- Job: interrupt a light beam 100 times per motor turn, so that an instrument can read the speed of a pump.
- Speed: 3,200 rpm, either way.
- Datum: the motor axis.
- It sits on a 9.95 mm neck, against a flat ring face that reaches out to 14 mm diameter.
- The optical switch has a 3.1 mm gap and a 0.5 mm aperture. Its beam crosses 13.8 mm from the axis, and the floor of its gap lies 19 mm from the axis.
- A pulley flange turns 2 mm in front of the ring face.
- Stray reflections must not reach the detector.
- Indoors, no load but its own spin. 300 a year.

A hundred slots on a 13.8 mm radius come 0.87 mm apart. I make each slot 0.4 mm wide, so slot and bar are nearly equal and the 0.5 mm aperture can tell them apart. A slot length of 3.2 mm covers the beam with room for errors in height.

The disc is 33 mm across. That leaves a closed rim of 1.1 mm outside the slots and 2.5 mm to the floor of the switch.

Stainless 304 sheet of 0.3 mm stays flat and opaque, and a laser can still cut a 0.4 mm slot in it. The disc then takes 0.3 of the 2 mm before the next pulley. Blackening after the cut keeps it from throwing stray light.

The bore is 10.1 mm, an easy fit on the neck. With no load to carry, the disc is bonded to the ring face and needs no screw holes.

The part in build123d (millimetres):

```python
"""Encoder disc."""

from build123d import *

NECK_D = 10
NECK_PLAY = 0.05
DISC_D = 33
DISC_T = 0.3
DISC_SLOTS, SLOT_W, SLOT_L, SLOT_R = 100, 0.4, 3.2, 13.8

with BuildPart() as disc:
    with BuildSketch():
        Circle(DISC_D / 2)
        Circle((NECK_D + 2 * NECK_PLAY) / 2, mode=Mode.SUBTRACT)
        with PolarLocations(SLOT_R, DISC_SLOTS):
            SlotOverall(SLOT_L, SLOT_W, mode=Mode.SUBTRACT)
    extrude(amount=DISC_T)

result = disc.part
```
